The saw's head hangs in front of the beam and leans its carriage against the beam's lower front edge. Two keepers, 120 a year, slide there on a steel strip and set the head plumb.

Take y from the carriage's back face toward the beam, and z up from the strip's lower edge. The strip's face is at y 57.5; it is 19.5 thick and 59.5 high. Each keeper presses on that face with about 5 kN, and must also catch the strip's lower edge if the blade climbs (600 N). It slides at up to 107 mm/s, with a play of 0.1.

The carriage has two 13.5 holes for M12 bolts at z 32, 52 apart, and an M12 jack screw midway that pushes on the keeper's back. On both ends a felt wiper is held by M6 screws at (y 43, z 46) and (62, -16). It must be greased from below, amid slurry.

This is a wearing piece on a steel strip, so it is phosphor bronze, milled from bar and scraped to bear.

The section is an L. The upright stands 58 high with its face at 57.4. Over a length of 80 the pressure is 5,000 / (80 x 58) = 1.1 MPa. The toe reaches to y 75, which puts 17.5 under the strip's edge, again with 0.1 of play. It is 35 deep, which leaves room for the wiper screw at z -16 and for the grease nipples.

Two M12 threads, 28 deep, take the bolts. The back between them stays plain for the jack screw, which pushes the keeper toward the strip as it wears.

Both sliding faces need grease. One drilled way goes straight up through the toe. The other rises inside the upright and turns out to the face 4 above the corner. Both start at M10 x 1 nipple seats underneath.

The part in FreeCAD (millimetres):

```python
"""Front keeper. It is scraped to bear on the front strip's face and under its edge; a jack screw between its two bolts sets the head plumb and takes up wear.
The origin is on the carriage's back face, level with the strip's lower edge."""

import FreeCAD as App
import Part
from FreeCAD import Vector

RIGHT = Vector(1, 0, 0)
BACK = Vector(0, 1, 0)
FRONT = Vector(0, -1, 0)
UP = Vector(0, 0, 1)
SIDES = (1, -1)
STRIP_Y = -192.5
KEEPER_PLAY = 0.1
SHOE_NIPPLES = (42, 65)
APRON = (1020, 95, 514)
APRON_Y = -345
SHOE_SCREWS = (-26, 26)
SHOE_SCREW_Z = 32
SHOE = (80, 75, 35, 58)
SHOE_WIPER_SCREWS = [(43, 46), (62, -16)]


def holes(part, points, way, d, depth):
    for point in points:
        part = part.cut(Part.makeCylinder(d / 2, depth, Vector(*point), way))
    return part


def grease_ways(part, points, length):
    """Up from the seat of a nipple, M10 x 1."""
    part = holes(part, points, UP, 5.5, length)
    return holes(part, points, UP, 10, 10)


SHOE_FACE = STRIP_Y - KEEPER_PLAY - APRON_Y - APRON[1]

length, reach, foot, h = SHOE
profile = [(0, -foot), (reach, -foot), (reach, -KEEPER_PLAY), (SHOE_FACE, -KEEPER_PLAY), (SHOE_FACE, h), (0, h)]
points = [Vector(-length / 2, y, z) for y, z in profile]
keeper = Part.Face(Part.makePolygon(points + points[:1])).extrude(RIGHT * length)
keeper = holes(keeper, [(x, 0, SHOE_SCREW_Z) for x in SHOE_SCREWS], BACK, 12, 28)
keeper = grease_ways(keeper, [(0, SHOE_NIPPLES[1], -foot)], foot)
keeper = grease_ways(keeper, [(0, SHOE_NIPPLES[0], -foot)], foot + 5)
keeper = holes(keeper, [(0, SHOE_FACE, 4)], FRONT, 5, SHOE_FACE - SHOE_NIPPLES[0] + 4)
for side in SIDES:
    keeper = holes(keeper, [(side * length / 2, y, z) for y, z in SHOE_WIPER_SCREWS], Vector(-side, 0, 0), 6, 10)

result = keeper.removeSplitter()
Part.show(result)
```
